- Joins a balancer's pull rod to the lower arm of a keg-handling robot.
- Datum: the outer face of the arm's near ear, depths inward. Ears lie at 0–30 and 86–116 mm, bored 35 mm in line. The face is machined 76 mm across and has two M6 threads on a 54 mm circle.
- The rod's eye nearly fills the gap between the ears. It holds a needle bearing without inner ring, for a 35 mm shaft, at 43–73 mm. Lip seals sit at 33–37 and 79–83 mm.
- Pull: 11.6 kN with the arm upright, 24.2 kN at full reach. The eye rocks through about 184° on the pin.
- Put in from the near side, through bearing and seals, while the rod is held in line.
- Fresh grease must reach the needles from outside.
- Splashed with water; 2,000 a year.

Because the bearing has no inner ring, the needles roll on the pin itself. That asks for a hard, ground surface over a tough core, so I use 16MnCr5, turned, case-hardened up to the flange and ground to 34.98 mm.

With supports at the ears' centres, 86 mm apart, and the pull spread over 30 mm of needles, the bending moment is 12.1 kN × 35.5 mm = 430 N m. In a 35 mm section that is 102 MPa.

The shank is 116 mm long and fills both ears. Its first 4 mm taper from 32 mm, so that it finds its way through seals, needles and far ear. A 70 × 8 mm flange with two M6 screws keeps it from turning.

An M8 thread in the flange takes a grease nipple. The hole behind it ends in a 3 mm cross hole, 40 mm deep. That lies between the first seal and the needles, so grease enters the sealed space and no hole edge cuts the needles' track. On the way in, though, the hole passes under the first seal's lip, which a sharp edge could cut. So its edge is rounded by 0.5 mm, and polished after grinding; its mouth lies at 38–42 mm, still clear of seal and needles. The outside is blackened.

The model, in CadQuery:

```python
"""Rod pin.

z = 0 is the outer face of the near ear, and the shank runs toward -z: a depth of 40 mm is z = -40.
BALANCER_Y (the eye's middle) and ARM_EAR_Y are measured across the robot, where that face lies at 258.
"""

import cadquery as cq

EASY = 0.02  # off the shank's nominal diameter, so that it slides in by hand: g6
PITCH = {4: 0.7, 5: 0.8, 6: 1, 8: 1.25, 10: 1.5, 12: 1.75, 16: 2, 20: 2.5, 33: 2}
CLEAR = {4: 4.5, 5: 5.5, 6: 6.6, 8: 9, 10: 11, 12: 13.5, 16: 17.5, 20: 24}

BALANCER_Y = 200
EYE_PIN = 35
EYE_BEARING = (EYE_PIN, 45, 30)
ARM_EAR_Y = (142, 172, 228, 258)


def turned(profile):
    """Revolves a profile of (diameter, z) about the z axis."""
    # drawn on the -x side: this keeps the turned surface's seam away from the cross hole
    points = [(-d / 2, z) for d, z in profile]
    return cq.Workplane("XZ").polyline(points).close().revolve(360, (0, 0), (0, 1))


PIN_FLANGE = 8
ROD_PIN_TIP, ROD_PIN_PORT = ARM_EAR_Y[0] - ARM_EAR_Y[3], BALANCER_Y - ARM_EAR_Y[3] + EYE_BEARING[2] / 2 + 3  # the grease comes out beside the needles' track
PORT_ROUND = 0.5  # on the cross hole's edge, which passes under a seal's lip; polished after grinding

blank = turned([
    (0, ROD_PIN_TIP),
    (EYE_PIN - 3, ROD_PIN_TIP),
    (EYE_PIN - EASY, ROD_PIN_TIP + 4),
    (EYE_PIN - EASY, 0),
    (68, 0),
    (70, 1),
    (70, PIN_FLANGE - 1),
    (68, PIN_FLANGE),
    (0, PIN_FLANGE),
])

# grease bore, tapped M8 at the flange
drill_d = round(8 - PITCH[8] + 0.01, 1)
bore_end = ROD_PIN_PORT - 2
grease_bore = turned([
    (0, PIN_FLANGE + 1),
    (8, PIN_FLANGE + 1),
    (8, PIN_FLANGE - 12),
    (drill_d, PIN_FLANGE - 12),
    (drill_d, bore_end),
    (0, bore_end - 0.3 * drill_d),
])

# cross hole, from the bore out through the +x side
cross_hole = (
    cq.Workplane("YZ", origin=(0, 0, ROD_PIN_PORT))
    .circle(3 / 2)
    .extrude(EYE_PIN / 2 + 1)
)

result = (
    blank
    .faces(">Z").workplane(origin=(0, 0, PIN_FLANGE))
    .rarray(1, 54, 1, 2)
    .hole(CLEAR[6], PIN_FLANGE + 1)
    .cut(grease_bore)
    .cut(cross_hole)
    .edges(cq.selectors.NearestToPointSelector((EYE_PIN / 2, 0, ROD_PIN_PORT)))  # the cross hole's edge
    .fillet(PORT_ROUND)
)
```
